- Turns a robot's forearm at the elbow and lets the gripper's cable through.
- Datum: the face on which the forearm sits, z = 0; the shaft points down.
- Forearm: Ø25 bore, 3 deep; four screws M3 on Ø33 from above, evenly spaced; a slot for a Ø3 pin at radius 16.5, midway between two of them. Its room round the shaft is Ø45.
- Bearings, 25 bore x 7: z -12 to -5 and -31 to -24, with a spacer between the inner rings. The fixed housing ends at z -5.
- Belt wheel: z -36 to -31, bore 25.06 with a flat 11.53 from the axis, opposite the pin.
- Below it a locknut M25x1.5, 7 thick, clamps wheel, rings and spacer.
- Cable liner: outside Ø20, 45 long, pressed in.
- Load: 2.3 N m bending, 1.3 N m torque.
- Quantity: 200 a year.

The liner sets the bore at 20 mm and the bearings set the outside at 25, so the wall is 2.5 mm. That is ample: 2,300 N mm over a section modulus of 906 mm³ is 2.5 MPa. Steel is chosen for the fine thread in this thin wall, and 303 because it cuts well on the lathe.

The bearing seats are 24.99 mm, so the rings slide on and the nut clamps them. They stop against a Ø28.5 collar, 1 mm high, which touches only the inner ring and keeps the flange off the fixed housing. The flange is Ø40 x 4 mm, with four M3 threads and a hole for the pin that sets the forearm's angle. A 24.96 mm pilot centres the forearm.

At the lower end a flat, 11.5 mm from the axis, clocks the wheel. A Ø22.7 relief ends the thread; its wall of 1.35 mm is the thinnest place and carries mainly the nut's pull.

The model, in OpenSCAD:

```openscad
// Elbow shaft. The face on which the forearm sits, the brief's z = 0, lies at z = 52 here.

$fn = 96;
eps = 0.01;

BEARING_6805 = [25, 37, 7];
LEAD_IN = 0.4;
PILOT_PLAY = 0.04;
SHAFT_PLAY = 0.01;

LINK_H = 34;
ELBOW_BEARINGS_Z = [21, 40];
SHAFT_FLAT = 11.5;
SHAFT_RELIEF = [22.7, 16.5, 19];  // diameter, low, high
SHAFT_FLAT_END = ELBOW_BEARINGS_Z[0] + 0.5;
SHAFT_END = 9;
SHAFT_BORE = 20;
ELBOW_COLLAR = 28.5;
FORE_Z = LINK_H + 1;
FORE_FLANGE_Z = 17;
FORE_SCREWS = [33, 4, 45];  // circle diameter, count, start angle
FORE_PILOT = 25;
FORE_DOWEL = [-16.5, 0];
FORE_DOWEL_SIZE = [3, 6];

function toward(a, b, distance) = a + distance * (b - a) / norm(b - a);

// Turns corners [diameter, z], or [diameter, z, chamfer], about the z axis.
module revolved(profile) {
    n = len(profile);
    p = [for (c = profile) [c[0] / 2, c[1]]];
    rotate_extrude()
        polygon([
            for (i = [0 : n - 1])
                each len(profile[i]) > 2
                    ? [toward(p[i], p[(i + n - 1) % n], profile[i][2]),
                       toward(p[i], p[(i + 1) % n], profile[i][2])]
                    : [p[i]]
        ]);
}

// A hole down through the flange, from its top face.
module hole(d, depth) {
    translate([0, 0, -depth - eps])
        cylinder(d = d, h = depth + 2 * eps);
}

// Hollow for the gripper's cable and its liner; M25x1.5 for the locknut, and a flat for the wheel.
module elbow_shaft() {
    seat = BEARING_6805[0] - SHAFT_PLAY;
    shoulder = ELBOW_BEARINGS_Z[1] + BEARING_6805[2];
    flange = FORE_Z + FORE_FLANGE_Z;
    pilot = FORE_PILOT - PILOT_PLAY;
    root = SHAFT_RELIEF[0];
    low = SHAFT_RELIEF[1];
    high = SHAFT_RELIEF[2];

    difference() {
        revolved([
            [SHAFT_BORE, SHAFT_END, LEAD_IN],
            [seat, SHAFT_END, 0.7],
            [seat, low],
            [root, low],
            [root, high],
            [seat, high],
            [seat, shoulder],
            [ELBOW_COLLAR, shoulder],
            [ELBOW_COLLAR, flange - 4],
            [40, flange - 4, LEAD_IN],
            [40, flange, LEAD_IN],
            [pilot, flange],
            [pilot, flange + 2.5, LEAD_IN],
            [SHAFT_BORE, flange + 2.5, 0.7]
        ]);

        translate([SHAFT_FLAT, -seat, SHAFT_END - eps])
            cube([seat - SHAFT_FLAT, 2 * seat, SHAFT_FLAT_END - SHAFT_END + eps]);

        for (k = [0 : FORE_SCREWS[1] - 1])
            rotate([0, 0, FORE_SCREWS[2] + k * 360 / FORE_SCREWS[1]])
                translate([FORE_SCREWS[0] / 2, 0, flange])
                    hole(3, 4);

        translate([FORE_DOWEL[0], FORE_DOWEL[1], flange])
            hole(FORE_DOWEL_SIZE[0], 4);
    }
}

elbow_shaft();
```
